Chips fall on a gear rack that runs the length of a 14 m track, and this part must keep them off while a pinion rolls along its toothed side. Measure from the rack's back face, positive toward the teeth, and upward from the shelf beside it.

The rack's tips are at 29 mm and its top at 24. The pinion's teeth reach up to 25; above them the drive's sheet housing comes to 37 mm from the datum. A drive plate passes overhead at 42 mm height. Behind the rack, a rail strip, fillet-welded to the shelf, ends at −42 mm. The shelf has M5 threads at −32 mm, in pairs 800 mm apart that repeat every metre. There is no load but chips and an occasional knock. Volume is 700 a year, and the fitter must be able to lift a piece off to reach the rack's screws.

The free slot runs from 25 mm, above the pinion's teeth, to 42 mm, under the drive plate. A roof of 2 mm sheet with its top at 33 mm leaves 6 mm below and 9 mm above.

A Z section does the job with two bends: a foot on the shelf, a web behind the rack and the roof. The roof ends at 33 mm, 4 mm past the tips and 4 mm short of the drive's housing. The foot ends at −34 mm, 8 mm from the rail strip, to leave room for the weld along the strip's edge: a bead with 5 mm legs reaches −37 mm, 3 mm short of the foot. With its holes over threads at −32 mm, the same foot would end at −40 mm, 3 mm over the bead, and could not lie flat. The holes are therefore at −26 mm, and the shelf's designer is asked to move the threads 6 mm toward the rack to meet them.

Each piece is 999.5 mm long, which leaves a 0.5 mm seam, and has two 5.5 mm holes 800 mm apart. One length fits everywhere and lifts off after two screws. Laser-cut DC01 folds on an ordinary brake and is powder-coated.

The model, in OpenSCAD:

```openscad
// Rack guard. x = 0 is its screw line, 26 mm behind the rack's back face; z = 0 is the shelf.
//
// GUARD_X and GUARD_SCREW_X count from the track's middle, where the rack's back face is at -273.

$fn = 96;

SEAM = 0.5;  // gap between neighbouring sheets
GUARD_L = 1000;
GUARD_T = 2;
GUARD_X = [-307, -286, -240];  // the foot ends 8 mm from the rail strip, clear of its weld
GUARD_H = 33;
GUARD_SCREW_X = -299;
GUARD_SCREW_PITCH = 800;
CLEAR_5 = 5.5;  // clearance hole of an M5 screw

eps = 0.1;

foot = GUARD_X[0] - GUARD_SCREW_X;
web = GUARD_X[1] - GUARD_SCREW_X;
edge = GUARD_X[2] - GUARD_SCREW_X;

function arc(centre, r, from, to, steps = $fn / 4) =
    [for (i = [0 : steps])
        let (a = from + (to - from) * i / steps)
        centre + r * [cos(a), sin(a)]];

// Section of a sheet of thickness t: foot, upright web and top flange, with inside bend radius r.
module folded(t, r) {
    low = [web - t / 2 - r, t + r];
    high = [web + t / 2 + r, GUARD_H - t - r];
    polygon(concat(
        [[foot, 0]],
        arc(low, r + t, -90, 0),
        arc(high, r, 180, 90),
        [[edge, GUARD_H - t], [edge, GUARD_H]],
        arc(high, r + t, 90, 180),
        arc(low, r, 0, -90),
        [[foot, t]]
    ));
}

module guard() {
    difference() {
        rotate([90, 0, 0])
            linear_extrude(GUARD_L - SEAM, center = true)
                folded(GUARD_T, GUARD_T);
        for (y = [-1, 1] * GUARD_SCREW_PITCH / 2)
            translate([0, y, -eps])
                cylinder(d = CLEAR_5, h = GUARD_T + 2 * eps);
    }
}

guard();
```
